Two coils share each slot of a motor's stator, and they always belong to different phases, with up to 400 V between them. They must be kept apart in the slot and also outside it, where their heads stand 8 mm beyond each end of the 65 mm stack.

Measured from the motor's axis along the slot's middle, the free space runs from 13.1, the inside of the strip that closes the mouth, to 19.8, the insulated floor. That floor slopes down by 20° on both sides of the middle. The piece is pushed in endwise once the coils are wound and before the mouth is closed. Temperatures reach 155 °C. The yearly need is 10,800, nine for each motor.

The separator must not leave a gap at its edges, where two wires could touch round it. So it isn't a plain strip: both long edges are folded over to the same side. One foot, 2 mm wide, lies under the closing strip. The other, 2.7 mm measured likewise over its fold (2.5 mm from the web's face), lies on the slot's floor and is folded to its 20° slope. The web between them stands on the slot's middle line and gives both coils nearly equal room.

Its length is 65 + 2 x 8 = 81 mm, so it parts the heads as far out as they reach.

The film is PPSU, 0.2 mm thick, for the heat and to save copper space. Cut on a steel-rule die and folded hot, it is stiff enough along the folds to slide between finished coils.

The part in CadQuery (millimetres):

```python
"""Phase barrier."""

import math
import cadquery as cq

SLOTS = 9
SHEET_T, SHEETS = 0.5, 130
STACK_L = SHEET_T * SHEETS
SLOT_PITCH = 360 / SLOTS
SLOT_LEAN = math.radians(SLOT_PITCH / 2)
SLOT_SHOULDER, SLOT_FLOOR = 12.9, 18.8  # the tooth tips' backs; the floor, which is square to each tooth
FILM_T = 0.2
FILM_BEND = 0.2
BARRIER_FEET = (2, 2.5)  # the barrier between a slot's two coils laps the wedge and the liner's floor
HEAD_FROM = 4
HEAD_T = 4
HEAD_L = HEAD_FROM + HEAD_T

WEDGE_INSIDE = SLOT_SHOULDER + FILM_T
BARRIER_ROOT = (SLOT_FLOOR - FILM_T) / math.cos(SLOT_LEAN) - FILM_T / 2 * math.tan(SLOT_LEAN)
BARRIER_CORNERS = [(BARRIER_ROOT - BARRIER_FEET[1] * math.sin(SLOT_LEAN), -FILM_T / 2 - BARRIER_FEET[1] * math.cos(SLOT_LEAN)), (BARRIER_ROOT + FILM_T * math.tan(SLOT_LEAN), FILM_T / 2),
                   (WEDGE_INSIDE, FILM_T / 2), (WEDGE_INSIDE, FILM_T / 2 - BARRIER_FEET[0])]
INNER_CORNERS = [
    (WEDGE_INSIDE + FILM_T, FILM_T / 2 - BARRIER_FEET[0]),
    (WEDGE_INSIDE + FILM_T, -FILM_T / 2),
    (BARRIER_ROOT - FILM_T / math.cos(SLOT_LEAN), -FILM_T / 2),
    (BARRIER_CORNERS[0][0] - FILM_T * math.cos(SLOT_LEAN), BARRIER_CORNERS[0][1] + FILM_T * math.sin(SLOT_LEAN)),
]
overhang = HEAD_L

film = (
    cq.Workplane("XY", origin=(0, 0, -overhang))
    .polyline(BARRIER_CORNERS + INNER_CORNERS)
    .close()
    .extrude(STACK_L + 2 * overhang)
)

# the two folds, outside and inside
for corners, radius in ((BARRIER_CORNERS, FILM_BEND + FILM_T), (INNER_CORNERS, FILM_BEND)):
    for x, y in corners[1:3]:
        film = film.edges("|Z").edges(cq.selectors.NearestToPointSelector((x, y, STACK_L / 2))).fillet(radius)

result = film
```
